Rented action cameras on a drone need their lenses covered between flights. One cover goes on each of the six lower cameras.

- The lens barrel is 22.5 mm in diameter and stands 8.5 mm out of the camera's face.
- The front glass bulges to 0.1 mm behind the barrel's rim, which is 1 mm wide.
- A 2 mm plate lies on that face, with a 29 mm hole round the barrel, 2.7 mm off its centre.
- The cover goes on and comes off by hand, at roughly 10 N, and must not fall off in transport.
- One camera faces the ground, with 27.5 mm between its lens rim and the floor.
- It must not scratch the barrel. Dust, sun and cold are normal.
- 600 a year, plus spares for lost ones.

Push-on grip without a catch means the cap itself has to stretch, so it is moulded in EPDM rubber, which also stands sun and cold. At 600 a year a small two-part mould is reasonable.

The bore is 21.9 mm, so the barrel stretches it by 0.6 mm, just under 3%. With a wall of about 1.5 mm and 60 Shore A rubber I expect a pull of around 10 N, to be tested on the first mouldings.

The skirt reaches 6 mm down the barrel and ends 2.5 mm above the camera's face, which is 0.5 mm clear of the plate. It needs that gap: at 25 mm outside, the cap overlaps the edge of the off-centre hole by 0.7 mm. The end is 1.5 mm thick, and the downward camera's cap keeps 24 mm above the floor.

An end that is flat inside would lie only 0.1 mm off the front glass, and a push by hand would press it, and any dust on it, onto the lens. So the end stands 2 mm further out, over a hollow 20 mm across, which leaves 2.1 mm over the glass; the ledge round the hollow stops on the barrel's rim. The cap is 9.5 mm high. It should be pushed on by its edge, since a thumb on the middle could still bow the end onto the glass.

A 0.3 mm bevel inside the mouth starts it on the barrel. There is no undercut, so the cap pulls straight off its core.

The part in CadQuery (millimetres):

```python
"""Lens cap. Rubber of 60 Shore A, stretched by 0.6 mm over the lens; about 10 N pulls it off before a flight. z = 0 is the barrel's rim, 8.5 mm out from the camera's face, and z points away from the camera."""

import cadquery as cq

LEAD_IN = 0.3
LENS_D = 22.5
CAP_D, CAP_BORE, CAP_H, CAP_END = 25, LENS_D - 0.6, 9.5, 3.5  # CAP_END: how far the cap stands out past the rim
HOLLOW_D, HOLLOW_H = 20, 2  # keeps the end off the front glass

# The outline of a round piece, as (radius, z) corners.
CAP_OUTSIDE = [(CAP_D / 2, CAP_END - CAP_H), (CAP_D / 2, CAP_END - 0.8), (CAP_D / 2 - 0.8, CAP_END)]
CAP_INSIDE = [(CAP_BORE / 2 + LEAD_IN, CAP_END - CAP_H), (CAP_BORE / 2, CAP_END - CAP_H + LEAD_IN), (CAP_BORE / 2, 0), (HOLLOW_D / 2, 0), (HOLLOW_D / 2, HOLLOW_H)]

cap = (
    cq.Workplane("XZ")
    .polyline([(0, HOLLOW_H), *CAP_INSIDE[::-1], *CAP_OUTSIDE, (0, CAP_END)])
    .close()
    .revolve(360, (0, 0), (0, 1))
)

result = cap
```
